A robot arm's swing axis is driven by a servo motor through a pair of spur gears. This part is the small gear on the motor's shaft. Distances are from the motor's face.
- Shaft: Ø38, 80 long, with a key 10 wide that stands 3 proud from 24 to 72.
- Mating gear: module 2.5, 20°, 110 teeth, at a centre distance of 170; its teeth lie from 48 to 78.
- Pocket round the gear: Ø84, with its floor at 86.
- Torque: 33 N m at peak, both ways, at up to 3,150 rpm.
- It runs in semi-fluid grease for two shifts a day.
- No fitting force may pass through the motor's bearings.
- 40 a year.

The centre distance leaves 26 teeth: 2 × 170/2.5 − 110. At peak the tooth force is 33/0.0325 = 1,015 N, which bends the tooth roots with about 40 MPa. Strength is easy; wear over years of reversing is not. So the gear is 42CrMo4, turned and hobbed, with hardened teeth.

The teeth are 34 wide, 2 more than the mating gear at each side, so small errors in height don't cost contact. The hub is Ø54, under the 58.75 root circle, so the hob runs out freely.

Pressing it on would load the motor's bearings. The bore is ground to 38.02 and slides on over the key. An M8 set screw in the hub, square to the keyway, keeps it in place. The total length of 66 covers the whole key and stops 14 short of the motor's face.

CAD program (CadQuery, mm):

```python
"""Pinion of the swing axis, A1. Its toothed end lies on z = 0, flush with the shaft's end and 80 from the motor's face; z runs toward the motor."""

import math
import cadquery as cq

BACKLASH = 0.15
SLIP = 0.02  # a keyed hub that slides on to a motor's shaft
LEAD = 0.5
SHAFT = 38
KEY_WIDTH, KEYWAY_DEPTH = 10, 3.3  # DIN 6885
SET_SCREW = 8

GEAR_MODULE = 2.5
PINION_TEETH = 26
GEAR_FACE = (482, 512)
PINION_HUB = (54, 66)


def polar(r, degrees):
    return r * math.cos(math.radians(degrees)), r * math.sin(math.radians(degrees))


def flank(module, teeth, backlash, count=5):
    """Radius and half angle of a 20 degree involute tooth, from the root or base circle to the tip."""
    r, pressure = module * teeth / 2, math.radians(20)
    base, involute = r * math.cos(pressure), lambda a: math.tan(a) - a
    start = max(base, r - 1.25 * module)
    radii = [start + (r + module - start) * k / (count - 1) for k in range(count)]
    return [(at, math.degrees((math.pi * module / 2 - backlash) / (2 * r) + involute(pressure) - involute(math.acos(base / at)))) for at in radii]


def spur_outline(module, teeth):
    side, root, step = flank(module, teeth, BACKLASH), module * (teeth / 2 - 1.25), 360 / teeth
    half_foot = side[0][1]
    sketch = cq.Workplane("XY").moveTo(*polar(root, -half_foot))
    for k in range(teeth):
        rise, fall = ([polar(r, k * step + way * half) for r, half in side] for way in (-1, 1))
        sketch = (
            sketch.lineTo(*rise[0])
            .spline(rise[1:], includeCurrent=True)
            .lineTo(*fall[-1])
            .spline(fall[-2::-1], includeCurrent=True)
            .lineTo(*polar(root, k * step + half_foot))
            .lineTo(*polar(root, (k + 1) * step - half_foot))
        )
    return sketch.close()


PINION_WIDTH = GEAR_FACE[1] - GEAR_FACE[0] + 4
PINION_BORE = SHAFT + SLIP

hub = cq.Workplane("XY").circle(PINION_HUB[0] / 2).extrude(PINION_HUB[1]).faces(">Z").edges().chamfer(1)

pinion = (
    spur_outline(GEAR_MODULE, PINION_TEETH)
    .extrude(PINION_WIDTH)
    .union(hub)
    .faces(">Z")
    .workplane()
    .hole(PINION_BORE)
    .faces(">Z")
    .edges(cq.selectors.RadiusNthSelector(0))
    .chamfer(LEAD)
)

keyway = cq.Workplane("XY").box(SHAFT / 2 + KEYWAY_DEPTH, KEY_WIDTH, PINION_HUB[1], centered=(False, True, False))

# Square to the keyway, from the hub into the bore.
set_screw_hole = (
    cq.Workplane("XZ", origin=(0, PINION_HUB[0] / 2, (PINION_WIDTH + PINION_HUB[1]) / 2))
    .circle(SET_SCREW / 2)
    .extrude((PINION_HUB[0] - SHAFT) / 2 + 2)
)

result = pinion.cut(keyway).cut(set_screw_hole)
```
